In the base of a wheeled disinfection tower, this piece joins the mast to three radial arms that run out to the castors; 20 are needed a year. It lies under the base's 2 mm roof, and the mast's flange sits on top of that roof with a 36 mm pilot 9 mm long, four M6 threads on an 80 mm circle (first one 39 degrees from the front) and a 4 mm pin on the same circle at 174 degrees. The arms, 30 mm wide box tubes, start 64 mm from the axis at 60, 180 and 300 degrees and lie beneath it; a hand leaning on the tower puts 220 N upward on one wheel 374 mm out (a foot low down 450 N, shared with the base's folded walls), and cable glands hang from the roof 104 mm to the left and right, with lugs reaching 27 mm fore and aft.

The load asks for a plate stiff in bending. Just inside an arm's end the moment is 220 N × 310 mm = 68 N·m. The plate is 83 mm wide there, so 6 mm of S235 gives 498 mm³ and 137 MPa, against 235 MPa yield. The foot's 450 N would give 280 MPa on the hub alone, so it relies on the walls' share; that is to be tested.

It is a laser-cut hexagon with three short sides 104 mm out, so each arm laps it by 40 mm for its welds. The sides between stand only 68 mm from the axis, which keeps over 5 mm clear of the glands' lugs. The corners are rounded to 6 mm.

The pilot hole is 36.4 mm and the pin's hole 4.4 mm, so they locate the mast while the four 6.6 mm holes only pass screws. The pilot ends 1 mm below the plate. The hub is coated together with the welded frame.

CAD program (FreeCAD, mm):

```python
"""Frame hub."""

import math
import FreeCAD as App
import Part
from FreeCAD import Vector

LONG_WALLS = 0, 120, 240
CLEAR = {3: 3.4, 4: 4.5, 5: 5.5, 6: 6.6, 8: 8.5}
FRAME_T, HUB_APOTHEM, HUB_REACH = 6, 68, 98
TOWER_TURN = -6
SPOKES = 45, 135, 225, 315
FLANGE_PCD = 80
PILOT_D = 36
PILOT_PLAY = 0.4
DOWEL_D = 4


def around(turn, radius):
    return App.Rotation(Vector(0, 0, 1), turn).multVec(Vector(0, -radius, 0))


def half_side(apothem, neighbour):
    """Half the length of a hexagon's side, from its own apothem and its neighbours'."""
    return (neighbour - apothem / 2) / math.sin(math.radians(60))


def hexagon(long, short):
    """Corners of a triangle with its tips cut off, one long side toward the front."""
    return [App.Rotation(Vector(0, 0, 1), turn).multVec(Vector(side * half_side(long, short), -long, 0))
            for turn in LONG_WALLS for side in (-1, 1)]


TOWER = App.Rotation(Vector(0, 0, 1), TOWER_TURN)
FLANGE_BOLTS = [around(turn, FLANGE_PCD / 2) for turn in SPOKES]
DOWEL = around(180, FLANGE_PCD / 2)


def mast_holes():
    """What the mast flange needs of the shell and the hub: pilot, four bolts and a dowel."""
    holes = [Part.makeCylinder((PILOT_D + PILOT_PLAY) / 2, FRAME_T)]
    for place in FLANGE_BOLTS:
        holes.append(Part.makeCylinder(CLEAR[6] / 2, FRAME_T, TOWER.multVec(place)))
    holes.append(Part.makeCylinder((DOWEL_D + PILOT_PLAY) / 2, FRAME_T, TOWER.multVec(DOWEL)))
    return holes


corners = hexagon(HUB_APOTHEM, HUB_REACH + FRAME_T)
outline = Part.Face(Part.makePolygon(corners + corners[:1]))
hub = outline.extrude(Vector(0, 0, FRAME_T))
hub = hub.makeFillet(FRAME_T, [e for e in hub.Edges if e.BoundBox.ZLength > FRAME_T / 2])
hub = hub.cut(mast_holes())

result = hub
Part.show(result)
```
